Two of these oil lines per crawler, 100 a year, join a valve block to the hydraulic motor below and ahead of it. Each starts at a cutting-ring union, size 20 S, that points straight down. With that pipe stop as datum, the second union's stop lies 110 mm lower and 194.6 mm forward, in the same upright plane, and faces back toward the first. Each union grips 22 mm of straight pipe. The line carries 57 l/min, and the system's relief valve opens at 180 bar. A hose for this flow can't be bent tighter than a radius of 120 mm. Silty water surrounds the line.

A hose needs a 120 mm radius plus straight ends, and the drop is only 110 mm. A rigid pipe makes the turn. I use seamless 304 tube, which stands the water without paint; the unions fix its outside at 20 mm.

A 2 mm wall leaves a 16 mm bore. At 57 l/min the oil runs at 0.00095 / 0.000201 = 4.7 m/s, acceptable over so short a length. At 180 bar the hoop stress is 18 × 20 / (2 × 2) = 90 MPa, under half of 304's yield.

One right-angle bend of 50 mm radius, 2.5 diameters, leaves straights of 60 and about 145 mm. Both are longer than the 22 mm that the unions grip, so the cutting rings sit on round, unbent tube. A single bend in one plane also makes both lines the same part.

CAD program (OpenSCAD, mm):

```openscad
// Motor pipe. The origin is the first union's pipe stop; as fitted, z points down and x forward.

$fn = 192;
eps = 0.01;

GASKET_SET = 2;
SPOT = 1;
// where the main flow turns more tightly than a hose can
OIL_PIPE = 20;
OIL_PIPE_WALL = 2;
OIL_PIPE_R = 50;
PIPE_STOP = 20;

HULL_Z = [45, 300];
BULKHEAD_Y = 590;
SADDLE_T = 12;
BOX_FLOOR = HULL_Z[1] + SADDLE_T;
PUMP_Z = 170;
ADAPTOR_END = -165;
GEAR_BODY = [104, 104, 107];
GEAR_PORT_Y = -20;
BOX_T = 5;
MANIFOLD_Z = BOX_FLOOR + BOX_T + GASKET_SET;
PUMP_VALVE_Y = 105;
SIZE_10_WORK = [10.3, -1.6];  // ISO 4401-05

drop = MANIFOLD_Z + SPOT - PIPE_STOP - (PUMP_Z - GEAR_PORT_Y);
run = BULKHEAD_Y + ADAPTOR_END - GEAR_BODY[2] - PIPE_STOP
    - (PUMP_VALVE_Y + SIZE_10_WORK[1]);

// A round bar that rises along z from the origin, then turns to run along x.
// Each end is lengthened by extra.
module bent_bar(r, radius, drop, run, extra = 0) {
    translate([0, 0, -extra])
        cylinder(r = r, h = drop - radius + extra + eps);

    translate([radius, 0, drop - radius])
        rotate([90, 0, 0])
            rotate([0, 0, 90])
                rotate_extrude(angle = 90)
                    translate([radius, 0])
                        circle(r = r);

    translate([radius - eps, 0, drop])
        rotate([0, 90, 0])
            cylinder(r = r, h = run - radius + extra + eps);
}

module bent_pipe(d, wall, radius, drop, run) {
    difference() {
        bent_bar(d / 2, radius, drop, run);
        bent_bar(d / 2 - wall, radius, drop, run, extra = 1);
    }
}

bent_pipe(OIL_PIPE, OIL_PIPE_WALL, OIL_PIPE_R, drop, run);
```
